A 2.6 kg robot vacuum drives at 0.25 m/s and feels furniture with a movable shell round its front. Design that shell; 50,000 a year.

Datum: the robot's vertical axis at floor level, angles from straight ahead, mm.
- It slides on a shelf, top at 29.5, and moves 3.5 back.
- Fan-shaped slots in the shelf guide it. Their points, of radius 2.68 and 2.95, lie at radius 149.5, ±28°, and 148.5, ±58°.
- Retainers close the slots from below at height 26.2, with ST2.2 screws at the points.
- Leaf springs push forward at ±28°, 34 to 41 high, with about 1 N each at full travel.
- Switch levers to press end 74.1 to each side, 126.3 ahead, 42 to 46 high.
- The fixed lid surround has radius 100.5. Behind the moving shell, the fixed skin begins on two lines that meet 59 ahead and run outward, 17° to the rear.
- A lens 18.5 across sits 118.5 ahead. ST2.2 screws 13.5 to each side hold its ears, whose tops are at 55.4.
- Three buffer strips, 9 high, line the lower edge: 141 long ahead, 107 at ±52° about an axis 2 ahead of the datum.
- Stay within radius 175 and height 75.

The shell must take 0.08 J knocks, slide freely and press two switches. PC-ABS is tough and takes paint; injection moulding forms skin, posts and paddles in one shot. The skin is 3 mm thick.

Four posts, 5.2 mm at their tips, hang in the slots and take the retainers' screws in 1.7 mm pilot holes. Gussets brace them down to 32 mm, just above the shelf, because the front pair must stop the robot. Over the 3.5 mm of travel the springs take only 2 × 0.5 × 0.0035 = 0.0035 J; the rest reaches the front posts at their slots' ends. If posts and skin give about 1 mm there, the force is 0.08 / 0.001 = 80 N on average and 160 N at its peak, 80 N a post. Just below the paddles, 12 mm above the shelf, the gusseted section has a modulus of about 32 mm³: 80 × 12 / 32 = 30 MPa, and about 42 MPa when one post takes the knock alone. PC-ABS yields at about 50 MPa, so they hold, with little to spare. Four narrow feet carry the shell on the shelf, so the posts bear none of its weight.

The paddles stand 4 mm behind the front posts' centres and are turned 20° outward, so each feels its own side. Their lower edge is at 41.5 mm, above the springs.

The inner edge has a radius of 105.5 mm, which leaves about 1.4 mm to the lid surround at full travel. Posts and skin give about 1 mm in a full-speed knock, so a radius of 104.5 mm, which leaves only about 0.4 mm, would let the edge strike the surround. Windows open at the bottom take the strips, each with a raised bead round it.

CAD program (CadQuery, mm):

```python
"""Bumper."""

import cadquery as cq
from math import atan, atan2, cos, hypot, radians, sin, tan

WALL = 3.0
DRAFT = 1.0
FINE_DRAFT = 0.6
BOSS = 4.6
PILOT = 1.7
BUMPER_LINE = [(99, 68.2), (118, 63.7), (138, 57.8), (153, 52.4), (160, 48.1), (163.2, 42.5)]
BUMPER_WAYS = ((1, -0.2), (0.22, -1))  # the line's directions at its ends
BUMPER_Y, BUMPER_TILT, BUMPER_INNER_R = -2, 1.1, 105.5  # its axis stands ahead of the robot's and leans back
SPLIT_Y = -65
SPLIT_ANGLE = 17
SPLIT_ROUND = 4
EDGE_ROUND = 1.2
FRONT_LENS_D, FRONT_LENS_Y, FRONT_LENS_Z = 18.5, -118.5, 63.2
LENS_HIGH = 9.3
LENS_FLANGE = 1.5
LENS_SCREWS = 27
SKIRT_R, SKIRT_Z, BUMPER_TRAVEL = 163.5, 32, 3.5
SKIRT_END, CORNER_LONG, CORNER_RISE = SPLIT_Y + SKIRT_R * tan(radians(SPLIT_ANGLE)) + 1, 17, 6  # its rounded rear corners
STRIP_HIGH = 9
FRONT_STRIP = 141
SIDE_STRIP = 107
SIDE_STRIP_ANGLE = 52
LIP_Z = 24.2
LIP_WALL = 2
BEVEL_R, BEVEL_SLOPE = 107, 2  # along the bumper's inner edge
GUIDE_D = 5.2
GUIDE_ROWS = [(149.5, 28, BUMPER_TRAVEL, 0.08), (148.5, 58, 3.7, 0.35)]  # radius, angle, reach and play; the front pair are the stops
FOOT_R, FOOT_ANGLES, FOOT_SIZE = 148, (15, 53), (2.2, 7)
BUMP_Z = 41
BUMP_TURN = 20
PADDLE_BACK = 4
PADDLE_LONG = 11
SHELF_Z = 29.5
TOWER_Z = 44
SIDES = (1, -1)


def level(z):
    return cq.Workplane("XY", origin=(0, 0, z))


def polar(r, angle, about=(0, 0)):
    return (about[0] + r * cos(radians(angle)), about[1] + r * sin(radians(angle)))


def ahead(r, angle):
    """The point at radius r, turned by angle from straight ahead toward +x."""
    return polar(r, angle - 90)


def lean(high, draft=DRAFT):
    return abs(high) * tan(radians(draft))


def place(point, angle):
    """A point in plan, with its axes turned by angle."""
    return cq.Location(cq.Vector(*point), cq.Vector(0, 0, 1), float(angle))


def posts(points, d, root, tip, draft=FINE_DRAFT):
    """Round drafted bosses or pockets, d across at the tip."""
    way = cq.Vector(0, 0, 1 if tip > root else -1)
    post = cq.Solid.makeCone(d / 2 + lean(tip - root, draft), d / 2, abs(tip - root), cq.Vector(0, 0, 0), way)
    return level(root).pushPoints(points).eachpoint(lambda loc: post.moved(loc), True, True)


def ribs(places, size, root, tip):
    """Rectangular drafted ribs, of the given size at the root."""
    return level(root).pushPoints(places).rect(*size).extrude(tip - root, taper=FINE_DRAFT)


def holes(points, d, z0, z1):
    return level(z0).pushPoints(points).circle(d / 2).extrude(z1 - z0)


def turned(*points):
    """A solid of revolution about z, from its section's corners (radius, height)."""
    return cq.Workplane("YZ").polyline(points).close().revolve(360, (0, 0), (0, 1))


def inward(line, inset, first, last):
    """A skin line moved inward by inset; first and last are its directions at the ends."""
    ways = [first, *[(b[0] - a[0], b[1] - a[1]) for a, b in zip(line, line[2:])], last]
    return [(r + inset * dz / hypot(dr, dz), z - inset * dr / hypot(dr, dz)) for (r, z), (dr, dz) in zip(line, ways)]


GUIDES = [ahead(r, s * angle) for r, angle, *_ in GUIDE_ROWS for s in SIDES]
FEET = [place(ahead(FOOT_R, s * angle), s * angle) for angle in FOOT_ANGLES for s in SIDES]
FRONT_LENS_SCREWS = [(s * LENS_SCREWS / 2, FRONT_LENS_Y) for s in SIDES]


def bumper_zone(shift, inner_r, rounding, z0, z1):
    """All that lies ahead of the bumper's rear edge, moved back by shift, and outside inner_r; it narrows from z0 to z1."""
    back = SPLIT_Y + shift + 200 * tan(radians(SPLIT_ANGLE))
    tip = (0, SPLIT_Y + shift)
    plan = (
        cq.Sketch()
        .polygon([tip, (-200, back), (-200, -200), (200, -200), (200, back), tip])
        .circle(inner_r, mode="s")
        .vertices(cq.selectors.BoxSelector((-150, -150, -1), (150, 0, 1)))
        .fillet(rounding)
    )
    return level(z0).placeSketch(plan).extrude(z1 - z0, taper=DRAFT)


def on_bumper_axis(upright):
    return upright.rotate((0, -SKIRT_R, SKIRT_Z), (1, -SKIRT_R, SKIRT_Z), -BUMPER_TILT).translate((0, BUMPER_Y, 0))


def bumper_body(inset=0.0):
    """The bumper's outside as a solid round dome, moved inward by inset."""
    line = inward(BUMPER_LINE, inset, *BUMPER_WAYS)
    foot = SKIRT_Z - 3
    upright = (
        cq.Workplane("YZ")
        .spline(line, tangents=BUMPER_WAYS)
        .lineTo(SKIRT_R + 0.1 - inset, foot)
        .lineTo(0, foot)
        .lineTo(0, line[0][1])
        .close()
        .revolve(360, (0, 0), (0, 1))
    )
    above = level(SKIRT_Z - bool(inset)).box(400, 400, 100, centered=(True, True, False))
    return on_bumper_axis(upright).intersect(above)


def strip_window(chord, angle, more=0.0):
    """The room of one strip in the skirt, open at the bottom."""
    high = STRIP_HIGH + more + 2
    x, y = ahead(140, angle)
    plane = cq.Plane(
        origin=(x, BUMPER_Y + y, SKIRT_Z - 2 + high / 2),
        xDir=(*polar(1, angle), 0),
        normal=(*ahead(1, angle), 0),
    )
    outline = cq.Sketch().trapezoid(chord + 2 * more + 0.6, high, 87).vertices(">Y").fillet(2.5 + more)
    return cq.Workplane(plane).placeSketch(outline).extrude(60)


STRIPS = [(FRONT_STRIP, 0), (SIDE_STRIP, SIDE_STRIP_ANGLE), (SIDE_STRIP, -SIDE_STRIP_ANGLE)]


def skirt_corners():
    """What the rounded rear corners take off the skirt."""
    bulge = tan((atan2(CORNER_RISE, CORNER_LONG) - atan(0.05)) / 2) / 2  # the arc sets off at a slope of 0.05
    middle = (SKIRT_END - CORNER_LONG / 2 + bulge * CORNER_RISE, SKIRT_Z + CORNER_RISE / 2 - bulge * CORNER_LONG)
    return (
        cq.Workplane("YZ")
        .moveTo(SKIRT_END - CORNER_LONG, SKIRT_Z)
        .threePointArc(middle, (SKIRT_END, SKIRT_Z + CORNER_RISE))
        .lineTo(SKIRT_END, SKIRT_Z - 2)
        .lineTo(SKIRT_END - CORNER_LONG, SKIRT_Z - 2)
        .close()
        .extrude(200, both=True)
    )


def inner_bevel():
    """What the bevel takes off the bumper's inner edge."""
    (r0, z0), (r1, z1) = BUMPER_LINE[:2]
    edge_z, rise = z0 + (z1 - z0) * (BEVEL_R - r0) / (r1 - r0), lean(8, BEVEL_SLOPE)
    return on_bumper_axis(turned((BEVEL_R - 8, edge_z - rise), (BEVEL_R + 8, edge_z + rise), (BEVEL_R + 8, z0 + 3), (BEVEL_R - 8, z0 + 3)))


top = BUMPER_LINE[0][1]
fittings = posts(GUIDES, GUIDE_D, top, LIP_Z + LIP_WALL)
# feet that slide on the chassis shelf
fittings = fittings.union(ribs(FEET, FOOT_SIZE, top, SKIRT_Z))
# gussets that take the knocks
fittings = fittings.union(ribs([(x, y - 3.3) for x, y in GUIDES], (2.6, 6.6), top, SKIRT_Z))
fittings = fittings.union(ribs([(x - s * 3, y) for (x, y), s in zip(GUIDES, 2 * SIDES)], (6, 2.2), top, SKIRT_Z))
# paddles that work the switches, above the leaves
paddle_y = PADDLE_BACK + lean(top - BUMP_Z - 1, FINE_DRAFT) - 1.3
paddles = [
    place(guide, s * BUMP_TURN) * cq.Location(cq.Vector(s * PADDLE_LONG / 2, paddle_y, 0))
    for guide, s in zip(GUIDES, SIDES)
]
fittings = fittings.union(ribs(paddles, (PADDLE_LONG + 1, 2.6), top, BUMP_Z + 0.5))
fittings = fittings.union(posts(FRONT_LENS_SCREWS, BOSS, top, FRONT_LENS_Z - LENS_HIGH + LENS_FLANGE))
fittings = fittings.intersect(bumper_body(WALL / 2))
fittings = fittings.union(posts(GUIDES, GUIDE_D, SKIRT_Z, LIP_Z + LIP_WALL))
foot_size = [size - 2 * lean(top - SKIRT_Z, FINE_DRAFT) for size in FOOT_SIZE]
fittings = fittings.union(ribs(FEET, foot_size, SKIRT_Z, SHELF_Z))

bead_ring = turned(
    (SKIRT_R - 2.2, SKIRT_Z), (SKIRT_R + 0.6, SKIRT_Z), (SKIRT_R + 0.1, SKIRT_Z + 12), (SKIRT_R - 2.2, SKIRT_Z + 12)
).translate((0, BUMPER_Y, 0))

bumper = bumper_body().intersect(
    bumper_zone(lean(25), BUMPER_INNER_R - lean(35), SPLIT_ROUND, SKIRT_Z - 2, top + 2)
)
# the skin's inner and rear edges, and the skirt's rear edges
bumper = (
    bumper.edges()
    .filter(
        lambda e: e.Center().y > -BUMPER_INNER_R
        and (e.BoundingBox().zmin > SKIRT_Z + 1 or abs(e.Center().x) > 150)
    )
    .fillet(EDGE_ROUND)
)
bumper = bumper.cut(inner_bevel()).cut(bumper_body(WALL))
for chord, angle in STRIPS:
    bumper = bumper.union(strip_window(chord, angle, 1.0).intersect(bead_ring))
for chord, angle in STRIPS:
    bumper = bumper.cut(strip_window(chord, angle))
bumper = (
    bumper.cut(skirt_corners())
    .union(fittings)
    .cut(posts([(0, FRONT_LENS_Y)], FRONT_LENS_D + 0.2, top + 2, top - 14))
    .cut(holes(GUIDES, PILOT, LIP_Z, LIP_Z + 9))
    .cut(holes(FRONT_LENS_SCREWS, PILOT, TOWER_Z, FRONT_LENS_Z - 2.2))
)

result = bumper
```
